People will carry this 9.8 kg robotic mower in one gloved hand, hanging nose down from its tail. Design what they hold.

Datum: ground under the rear axle, x rearward, z up, mm. The chassis has a flat underside at z 62, with its rear edge at x 86, rounded by 4.5 mm. Four holes for 3.9 mm thread-forming screws open downward there, at (68, ±79) and (77, ±71), 10.8 deep. The battery cover ends at x 58, apart from two screw bosses that reach x 66 at y ±41. Above your part, chassis and tail cover are hollowed out to z 114 for the fingers, from x 70 rearward and y ±52. Stay ahead of x 144 and above z 45.

The hand needs an opening 100 wide and 40 deep. Worst load: a 200 N jerk straight rearward, in the middle of the grip, at z 68. Outdoor use; 20,000 a year.

The load runs along the mower, so a U with its two arms screwed under the chassis takes it along the arms. It is moulded in glass-filled polypropylene as a channel with 3 mm walls, which avoids a thick solid bar.

The bar is 28 mm high and about 20 to 22 mm wide. Its front face at x 114 leaves 44 mm to the hollow's front wall for the fingers. A jerk presses the fingers on the bar's edges, and sharp ones would hurt them, so the lower ones are rounded by 3 mm and those of the upper rims by 1 mm. The lower rounding ends at x 86, because the screws' heads need the arms' flat underside almost up to its edge.

The arms are the weak section, because they are only 8 mm high under the chassis, though the limit at z 45 would allow 17. Each takes 100 N, about 11 mm above its centroid: 1 MPa of pull and 14 MPa of bending. The corner moment, 200 x 150 / 8 = 3,750 N mm, adds about 9 MPa. Some 24 MPa would be modest for this material, which breaks at about 80. But the arms step up to the bar at x 87, z 62, just where these stresses add up, and in a sharp inside corner they could more than double, to over 48 MPa. That corner is therefore rounded by 3 mm, which the chassis's rounded edge clears: the peak is about 24 x 1.4 = 34 MPa. A pull test should confirm it.

Bosses in the arms carry the screws' clamping force. The channel opens upward, so it draws simply from the mould but can hold some water. The two front bosses lie so near the arms' round corners that, left whole, they would stick out by 0.5 mm and catch in the mould, so they end flush with the outside.

The part in CadQuery (millimetres):

```python
"""Handle."""

import cadquery as cq

SIDES = (-1, 1)  # left, right
WALL = 3
INSIDE_R = WALL / 2
CLEAR = 4.4
HANDLE_W, HANDLE_BAR, HANDLE_X, HANDLE_Z = 172, 22, (62, 136), (54, 82)
HANDLE_SCREWS = [(x, s * y) for x, y in ((68, 79), (77, 71)) for s in SIDES]
TUB_TAIL = 88
REAR_FLOOR = 62
BAR_R, RIM_R, STEP_R = 3, 1, 3  # round the bar's lower edges, its upper rims, and the corner where the arms step up to it
BAR_X = TUB_TAIL - 2  # the bar's rounding ends here, clear of the screws' heads


def both(half):
    """A closed outline from its half on the right."""
    return [*half, *[(x, -y) for x, y in half[::-1] if y]]


def slab(corners, z0, z1, r, draft, grow=0):
    """A drafted block, alike left and right, with round corners: full size at z0, narrower toward z1."""
    outline = cq.Wire.makePolygon(corners, close=True)
    if grow:
        outline = outline.offset2D(grow, "intersection")[0]
    base = cq.Sketch().face(outline).vertices().fillet(max(r + grow, 1))
    plane = cq.Plane(origin=(0, 0, z0), xDir=(1, 0, 0), normal=(0, 0, z1 - z0))
    return cq.Workplane(plane).placeSketch(base).extrude(abs(z1 - z0), taper=draft)


def across(profile, half=250):
    """A side view (x, z) drawn right through the mower."""
    return cq.Workplane("XZ", origin=(0, half, 0)).polyline(profile).close().extrude(2 * half)


def handle_body(inset=0):
    """A channel bent to a U, or with inset the room in it."""
    front, rear = HANDLE_X
    foot, top = HANDLE_Z
    half = HANDLE_W / 2
    outside = slab(both([(rear, half - 16), (front + 30, half), (front, half)]), top + inset, foot + inset, r=9, draft=3, grow=-inset)
    inside = slab(both([(rear - HANDLE_BAR, half - 30), (front + 26, half - HANDLE_BAR), (front - 20, half - HANDLE_BAR)]), foot - 1, top + 2 * WALL, r=7, draft=2, grow=inset + 1)
    return outside.cut(inside)


foot, top = HANDLE_Z
bosses = (
    cq.Workplane("XY", origin=(0, 0, foot + 1))
    .pushPoints(HANDLE_SCREWS)
    .circle(9 / 2)
    .extrude(REAR_FLOOR - foot, taper=1)
)
room = handle_body(WALL).faces("<Z").edges().fillet(INSIDE_R).cut(bosses)  # spares the bosses, which so end flush with the outside
behind = across([(BAR_X, foot - 1), (HANDLE_X[1] + 1, foot - 1), (HANDLE_X[1] + 1, top + 1), (BAR_X, top + 1)])
step = (
    across([(40, REAR_FLOOR), (TUB_TAIL - 1, REAR_FLOOR), (TUB_TAIL + 1, top + 1), (40, top + 1)])
    .faces("<Z")
    .edges(">X")
    .fillet(STEP_R)
)
screw_holes = (
    cq.Workplane("XY", origin=(0, 0, foot - 1))
    .pushPoints(HANDLE_SCREWS)
    .circle(CLEAR / 2)
    .extrude(top - foot + 1)
)

channel = handle_body().cut(room)
bar = channel.intersect(behind)  # rounded for the hand
for end, r in (("<Z", BAR_R), (">Z", RIM_R)):
    bar = bar.faces(end).edges("not <X").fillet(r)
handle = (
    channel.cut(behind)  # leaves the arms
    .union(bar)
    .cut(step)
    .cut(screw_holes)
)

result = handle
```
